Three contacts sit in the open towers of a moulded connector insert, and something must keep them there when pins push from below. Depths are from the flat tower tops.

- The rooms are round, 9.5 mm at the top and 9.4 mm at 6 mm depth, on a 12 mm circle at 60°, 180° and 300°.
- The contacts are 9 mm across, with a 4.5 mm wire hole, and end 6 mm down. Each may be pushed up with 20 N.
- Each room has a window 3.3 mm wide, from 1.75 to 4.45 mm deep, in a sprung arm. The windows face 90°, 180° and 270° in the same order.
- A moulding stub up to 0.5 mm high may stand at the centre of the tower tops.
- Ferruled cores enter from above; their collars are up to 6.9 mm across and must pass.
- The ceiling is 6.2 mm above the tops at its lowest, and the cores need most of that room.
- It is fitted by hand without tools, 200,000 a year, in a mains connector.

One moulding in flame-retardant nylon closes all three rooms with a single push. Three 9.1 mm spigots reach 5.9 mm down, leaving the contacts 0.1 mm of float, or 0.25 mm once the catches bear. A 1.2 mm plate joins them and rests on the towers.

Each spigot has a ramped catch, 3 mm wide, with a square upper face that holds about 0.5 mm behind the window's edge. At 20 N that is 20 / (3 × 0.5), or 13 MPa. The catches lie outside the plate's outline, so the mould half above can reach down to form them and no slides are needed.

The 7.4 mm holes pass the ferrule collars and leave spigot walls of 0.85 mm. A small chamfer leads the cores in.

Under the plate, a recess 2.8 mm across and 0.6 mm deep clears the stub. Without it the plate would sit high and the catches might not click. A 0.3 mm pad above keeps 0.9 mm of wall there.

The part in FreeCAD (millimetres):

```python
"""Contact retainer, with z upward from the spigots' lower ends; the tower tops lie at z = SPIGOT_L, 5.9 mm.

TOWER_TOP, TERMINAL_Z and SPIGOT_Z are heights in the connector, from a level 30 mm below the tower tops.
"""

import math

import FreeCAD as App
import Part
from FreeCAD import Vector

DRAFT = 0.8
EDGE = 0.3
SLOPE = math.tan(math.radians(DRAFT))
POLE_R, POLES = 6, {"line": 60, "neutral": 300, "earth": 180}
CATCH_WAYS = (90, 270, 180)
TOWER_TOP = 30
TERMINAL_Z = 13
TERMINAL_L = 11
PLATE_T, SPIGOT_D, FUNNEL_D, FUNNEL_CHAMFER, FLOAT = 1.2, 9.1, 7.4, 0.3, 0.1
RECESS_D, RECESS_DEPTH, PAD_D, PAD_H = 2.8, 0.6, 3.8, 0.3  # room under the plate for the stub of the insert's gate
CATCH_W = 3
CATCH_H = 2.4
CATCH_OUT = 0.7
CATCH_Z = 4
SPIGOT_Z = TERMINAL_Z + TERMINAL_L + FLOAT
SPIGOT_L = TOWER_TOP - SPIGOT_Z


def polar(angle, r=1, z=0):
    return Vector(r * math.cos(math.radians(angle)), r * math.sin(math.radians(angle)), z)


def poles(z=0):
    """A point on each pole's axis: line, neutral, earth."""
    return [polar(angle, POLE_R, z) for angle in POLES.values()]


r = SPIGOT_D / 2
plate = Part.makeCylinder(POLE_R, PLATE_T, Vector(0, 0, SPIGOT_L))
spigots = [Part.makeCylinder(r, SPIGOT_L + PLATE_T, pole) for pole in poles()]

# a ramped catch on each spigot
profile = [(r - CATCH_OUT, CATCH_Z - CATCH_H), (r - EDGE, CATCH_Z - CATCH_H), (r + CATCH_OUT, CATCH_Z - EDGE),
           (r + CATCH_OUT, CATCH_Z), (r - CATCH_OUT, CATCH_Z)]
points = [Vector(x, -CATCH_W / 2, z) for x, z in profile]
catch = Part.Face(Part.makePolygon(points + points[:1])).extrude(Vector(0, CATCH_W, 0))
catches = [catch.transformed(App.Placement(pole, App.Rotation(Vector(0, 0, 1), way)).toMatrix())
           for pole, way in zip(poles(), CATCH_WAYS)]

# the recess over the insert's gate, and a pad that keeps the wall above it
pad = Part.makeCone(PAD_D / 2, PAD_D / 2 - SLOPE * PAD_H, PAD_H, Vector(0, 0, SPIGOT_L + PLATE_T))
recess = Part.makeCone(RECESS_D / 2, RECESS_D / 2 - SLOPE * RECESS_DEPTH, RECESS_DEPTH, Vector(0, 0, SPIGOT_L))
retainer = plate.multiFuse(spigots + catches + [pad]).removeSplitter().cut(recess)

# funnels for the cores
for pole in poles():
    retainer = retainer.cut(Part.makeCylinder(FUNNEL_D / 2, SPIGOT_L + PLATE_T, pole))
for pole in poles(SPIGOT_L + PLATE_T - FUNNEL_CHAMFER):
    retainer = retainer.cut(Part.makeCone(FUNNEL_D / 2, FUNNEL_D / 2 + FUNNEL_CHAMFER, FUNNEL_CHAMFER, pole))

result = retainer.removeSplitter()
Part.show(result)
```
